- Protects a motion sensor on the roof of a camera cage, and keeps it still against the roof. Any looseness shows up as shake in the picture.
- Sensor board: 23 mm front to back, 25 across, 1.6 thick. It lies flat on the roof.
- Two 2.2 mm holes in the board, 18 mm apart across the middle, line up with sunk M2 holes in the roof, which is 2.6 mm thick. Screws can come only from below.
- A four-pin plug, 2.9 mm high, sits on the board. Its thin wires leave towards the rear.
- The cage is carried loose in bags, so expect knocks from above.
- Outdoor use in dry weather. 50 a year.

The cover has to be a clamp as well as a lid. Two posts inside press on the board round its holes, and the rim stands 0.4 mm clear of the roof. The screws' whole pull therefore goes through the board. If the rim touched first, the board could rattle.

M2 × 8 screws pass 2.6 mm of roof and 1.6 of board, so 3.8 mm is left. That fills a 3 mm insert melted into each post, with a deeper hole behind it for the screw's end. The posts merge with the side walls, which stiffens them.

The outside is 27.5 × 29 × 12.6 mm with 1.6 mm walls. Inside, the board has at least 0.4 mm of room on every side. The wires run straight back from the plug and leave by a notch 5.5 mm wide in the rear wall.

ABS filament suits the number and needs no tool. Printed top face down, the box is open upwards and needs no supports.

CAD program (FreeCAD, mm):

```python
"""Sensor cover."""

import math
import FreeCAD as App
import Part
from FreeCAD import Vector

INSERT_D, INSERT_L = 3, 3  # M2 heat-set insert
COVER_L = 27.5
COVER_W = 29
COVER_H = 13
COVER_WALL = 1.6
COVER_NOTCH_W, COVER_NOTCH_H = 5.5, 10
COVER_LIFT = 0.4  # the rim stands clear, so that the screws clamp the sensor
BOARD_T = 1.6
SENSOR_HOLES = [(0, -9), (0, 9)]


def block(x0, x1, y0, y1, z0, z1):
    """A box between three pairs of faces."""
    return Part.makeBox(x1 - x0, y1 - y0, z1 - z0, Vector(x0, y0, z0))


def post(x, y):
    """A post around a sensor hole, round on the inside and run into the wall."""
    r = 3
    end = math.copysign(COVER_W / 2 - 0.5, y)
    a = Vector(x + r, y, BOARD_T)
    b = Vector(x + r, end, BOARD_T)
    c = Vector(x - r, end, BOARD_T)
    d = Vector(x - r, y, BOARD_T)
    tip = Vector(x, y - math.copysign(r, y), BOARD_T)
    wire = Part.Wire([
        Part.makeLine(a, b),
        Part.makeLine(b, c),
        Part.makeLine(c, d),
        Part.Arc(d, tip, a).toShape(),
    ])
    return Part.Face(wire).extrude(Vector(0, 0, room - BOARD_T))


room = COVER_H - COVER_WALL
cover = block(-COVER_L / 2, COVER_L / 2, -COVER_W / 2, COVER_W / 2, COVER_LIFT, COVER_H)
upright = [e for e in cover.Edges if abs(e.Vertexes[0].Z - e.Vertexes[1].Z) > 1]
cover = cover.makeFillet(0.6, upright)
top = [e for e in cover.Edges if e.CenterOfMass.z > COVER_H - 0.01]
cover = cover.makeChamfer(0.3, top)

inner_l = COVER_L - 2 * COVER_WALL
inner_w = COVER_W - 2 * COVER_WALL
cover = cover.cut(block(-inner_l / 2, inner_l / 2, -inner_w / 2, inner_w / 2, 0, room))

# posts that press the board down
cover = cover.fuse([post(x, y) for x, y in SENSOR_HOLES]).removeSplitter()
for x, y in SENSOR_HOLES:
    cover = cover.cut(Part.makeCylinder(INSERT_D / 2, INSERT_L + 2.5, Vector(x, y, BOARD_T)))

# the wires leave at the rear
notch = block(COVER_L / 2 - COVER_WALL, COVER_L / 2,
              -COVER_NOTCH_W / 2, COVER_NOTCH_W / 2, 0, COVER_NOTCH_H)
corners = [e for e in notch.Edges
           if e.CenterOfMass.z > COVER_NOTCH_H - 0.01
           and abs(e.CenterOfMass.y) > COVER_NOTCH_W / 2 - 0.01
           and abs(e.Vertexes[0].X - e.Vertexes[1].X) > 1]
# the top edges along y are centred on y = 0 or lie across the notch, so only the corners remain
notch = notch.makeFillet(1.5, corners)
cover = cover.cut(notch)

result = cover
Part.show(result)
```
